- A column 180 mm square carries a flat head plate, welded to it, 20 mm thick and 300 mm wide, on which a robot's beam is bolted. On one side the plate runs 360 mm out past the column's face. This part props that side from below.
- Datum: the corner between the column's face and the plate's underside, in the middle of the column's width.
- Bolts: M12 heads with 24 mm washers sit under the plate in two rows, 110 mm to either side of the middle. The last pair is 290 mm from the column's face. All need a spanner.
- Load: when a runaway carriage hits its end stop, the beam presses down with about 40 kN at that last pair.
- It is painted with the column.
- Needed: 400 a year.

One upright plate in the middle is enough, because the two bolt rows leave 196 mm free between their washers. It reaches 290 mm out, so it ends right under the last bolts, where the load comes down.

At the column's face the moment is 40 kN x 290 mm = 11.6 kN m. There the gusset is 250 mm high, less a corner cut of 15 mm. A section 15 mm thick and 235 mm high has 15 x 235² / 6 = 138,000 mm³, so it sees 84 MPa without any help from the head plate. That is comfortable for S235.

The long edge is cut away on the slope, since the moment falls toward the tip. The strength falls faster, with the square of the height: 30 mm from the tip the moment is 1.2 kN m and the section 50 mm high, which by itself would see about 190 MPa. That is still below the 235 MPa at which S235 yields, and the head plate helps most here: 300 mm wide and 20 mm thick, it could carry this moment alone at 60 MPa. Both ends keep a blunt toe of 25 mm: a sharp point would burn away in the weld and leave a notch. It is plasma-cut from plate and welded along its two square edges.

The inner corner is cut off at 45°, 15 mm along each edge. A sharp corner would ride on the weld between column and head plate, and the gusset could not seat on both edges. The cut clears a weld with legs of up to 12 mm.

The model, in CadQuery:

```python
"""Head gusset. x runs out from the column's face, y down from the head plate's underside.
The origin lies on one side of the gusset, 7.5 mm from the middle of the column's width."""

import cadquery as cq

THIN_PLATE = 15
HEAD_GUSSET = (290, 250, 25)  # reach, height, toe
CORNER_CUT = 15  # clears the weld between column and head plate

reach, height, toe = HEAD_GUSSET
gusset = (
    cq.Workplane("XY")
    .polyline([(CORNER_CUT, 0), (reach, 0), (reach, toe), (toe, height), (0, height), (0, CORNER_CUT)])
    .close()
    .extrude(THIN_PLATE)
)

result = gusset
```
